We need an enclosure for the motor and gearbox of a bench actuator, 2,000 a year, which keeps fingers and dirt off and carries the cable socket but no other load. Behind the gearbox's front face, on which a 47.6 mm wide bracket must bear, lie its plate, 52 x 45.6 x 4 mm and centred 1.85 mm below the drive axis, a 42 mm square motor with its corners cut off by 4 mm, from 27 to 66 mm, and two M3 spacers that end at 82 mm, 14 mm to either side of the axis. A DIN socket with a 17.1 mm rim and screws 22.2 mm apart faces down at 74.6 mm; the motor's plug, 14 mm above the axis, is connected last, through an opening for a 39 x 32 x 2.2 mm lid centred 3 mm above the axis, and the whole may be 55 mm wide.

The cover slides on from the rear as one deep ABS cup. Walls are 1.8 mm at the mouth, but 1.6 mm where the bevels begin, and thicken rearward, because the core has 0.5 degrees of draft while the outside stays parallel. A parallel outside needs four slides in the mould. Their seams run in shallow grooves along the middle of the bevelled edges.

The rim ends 0.5 mm behind the gearbox's face. The bracket is wider than the mouth, so without this gap it could bear on plastic.

Two ears, 2.2 mm thick, stand on the spacers, and the lid lies on the ears. That sets the length: 82 + 2.2 + 2.2 = 86.4 mm. Two screws then hold both pieces.

The hatch has 0.15 mm of play round the lid. The socket gets a 17.4 mm hole and two of 2.8 mm. The outside measures 55.9 x 49.5 mm.

The model, in CadQuery:

```python
"""Cover. The origin is where the drive axis meets the gearbox's front face; Z points forward, X down."""

from math import radians, tan
import cadquery as cq

COVER_L, COVER_W, COVER_H = 86.4, 49.5, 55.9
UNDERSIDE = 29.8  # below the axis
COVER_MID = UNDERSIDE - COVER_H / 2
FRONT_L, BEVEL, BEVEL_RAMP = 12.7, 8.2, 1
CORNER_R, REAR_R = 1.2, 2
PARTING_X = REAR_R + 0.3 - COVER_L  # the mould's slides end ahead of the rear edge's round
RIM_GAP = 0.5  # the rim ends behind the casting's face, so that the bracket bears on metal over the stack's tolerance
SEAM_W, SEAM_DEPTH = 0.7, 0.15  # where the mould's four slides meet
MOUTH_WALL, REAR_WALL, CORE_DRAFT = 1.8, 2.2, 0.5
PAD_D = 8
ROOT_R = 0.6
CLEAR_M3 = 3.4
LID_W, LID_H, LID_UP, LID_R, LID_PLAY, LID_DRAFT = 39, 32, 3, 4, 0.15, 3  # over the hatch through which the motor is plugged in
SOCKET_X, SOCKET_HOLE_D = -74.6, 17.4
SOCKET_SCREWS, SOCKET_SCREW_HOLE_D = 22.2, 2.8  # DIN 41524 chassis socket
MOTOR_X = -27
MOTOR_L = 39
REAR_HOLES = 28
SPACER_L = 16
MOTOR_REAR_X = MOTOR_X - MOTOR_L
PAD_X = MOTOR_REAR_X - SPACER_L
SPACER_POINTS = [(0, side * REAR_HOLES / 2) for side in (1, -1)]


def cover_section(wall, bevel):
    """The cover's outline, so far inside its skin; the bevels lie only 0.83 times as far inside."""
    section = cq.Sketch().push([(COVER_MID, 0)]).rect(COVER_H - 2 * wall, COVER_W - 2 * wall).reset()
    if bevel:
        section = section.vertices().chamfer(bevel - wall * 2 * tan(radians(22.5))).reset()
    return section.vertices().fillet(CORNER_R).reset().faces().val().outerWire()


def drafted_core(section, depth):
    """A core that narrows from the mouth toward the rear."""
    end = section.offset2D(-depth * tan(radians(CORE_DRAFT)), "intersection")[0]
    return cq.Workplane(obj=cq.Solid.makeLoft([section, end.moved(cq.Location((0, 0, -depth)))]))


def bevel_planes():
    """A plane on the middle line of each bevel: x outward, y along the drive line."""
    corners = [(a, b) for a in (1, -1) for b in (1, -1)]
    return [
        cq.Plane(
            origin=(COVER_MID + a * (COVER_H - BEVEL) / 2, b * (COVER_W - BEVEL) / 2, 0),
            xDir=(a, b, 0),
            normal=(b, -a, 0),
        )
        for a, b in corners
    ]


def cover_skin():
    skin = (
        cq.Workplane("XY", origin=(COVER_MID, 0, -RIM_GAP))
        .rect(COVER_H, COVER_W)
        .extrude(RIM_GAP - COVER_L)
    )
    for plane in bevel_planes():
        skin = skin.cut(
            cq.Workplane(plane)
            .polyline([
                (0, -FRONT_L - BEVEL_RAMP),
                (0, -COVER_L),
                (BEVEL, -COVER_L),
                (BEVEL, -FRONT_L + BEVEL_RAMP / 2),
            ])
            .close()
            .extrude(BEVEL, both=True)
        )
    skin = skin.edges("|Z").filter(lambda e: e.Center().z > -FRONT_L).fillet(CORNER_R)
    skin = skin.faces("<Z").edges().fillet(REAR_R)
    for plane in bevel_planes():
        start = plane.origin - cq.Vector(0, 0, FRONT_L + BEVEL_RAMP)
        skin = skin.cut(
            cq.Workplane(cq.Plane(origin=start, xDir=plane.xDir, normal=(0, 0, -1)))
            .polyline([(-SEAM_DEPTH, 0), (SEAM_DEPTH, -SEAM_W), (SEAM_DEPTH, SEAM_W)])
            .close()
            .extrude(-PARTING_X - FRONT_L - BEVEL_RAMP)
        )
    return skin


def cover_room():
    """The inside of the cover, with two ears that stand on the motor's spacers."""
    room = drafted_core(cover_section(MOUTH_WALL, BEVEL), COVER_L - REAR_WALL)
    room = room.faces("<Z").edges().fillet(ROOT_R)
    room = room.union(drafted_core(cover_section(MOUTH_WALL, 0), FRONT_L - MOUTH_WALL))
    ears = (
        cq.Workplane("XY", origin=(0, 0, REAR_WALL - COVER_L))
        .pushPoints([(x, y * (1 + PAD_D / abs(y))) for x, y in SPACER_POINTS])
        .slot2D(3 * PAD_D, PAD_D, 90)
        .extrude(PAD_X + COVER_L - REAR_WALL, taper=LID_DRAFT)
    )
    return room.cut(ears)


def cover_hatch():
    """The opening for the lid, and the screw holes in the ears behind it."""
    outline = (
        cq.Sketch()
        .rect(LID_H + 2 * LID_PLAY, LID_W + 2 * LID_PLAY)
        .vertices()
        .fillet(LID_R + LID_PLAY)
        .reset()
    )
    opening = (
        cq.Workplane("XY", origin=(-LID_UP, 0, -COVER_L))
        .placeSketch(outline)
        .extrude(REAR_WALL, taper=LID_DRAFT)
    )
    screw_holes = (
        cq.Workplane("XY", origin=(0, 0, -COVER_L))
        .pushPoints(SPACER_POINTS)
        .circle(CLEAR_M3 / 2)
        .extrude(PAD_X + COVER_L)
    )
    return opening.union(screw_holes)


def cover_socket_holes():
    places = [(0, SOCKET_HOLE_D), (SOCKET_SCREWS / 2, SOCKET_SCREW_HOLE_D), (-SOCKET_SCREWS / 2, SOCKET_SCREW_HOLE_D)]
    return [
        cq.Solid.makeCone((d + 0.15) / 2, d / 2, 3, cq.Vector(UNDERSIDE, y, SOCKET_X), cq.Vector(-1, 0, 0))
        for y, d in places
    ]


cover = cover_skin().cut(cover_room()).cut(cover_hatch())
for hole in cover_socket_holes():
    cover = cover.cut(cq.Workplane(obj=hole))

result = cover
```
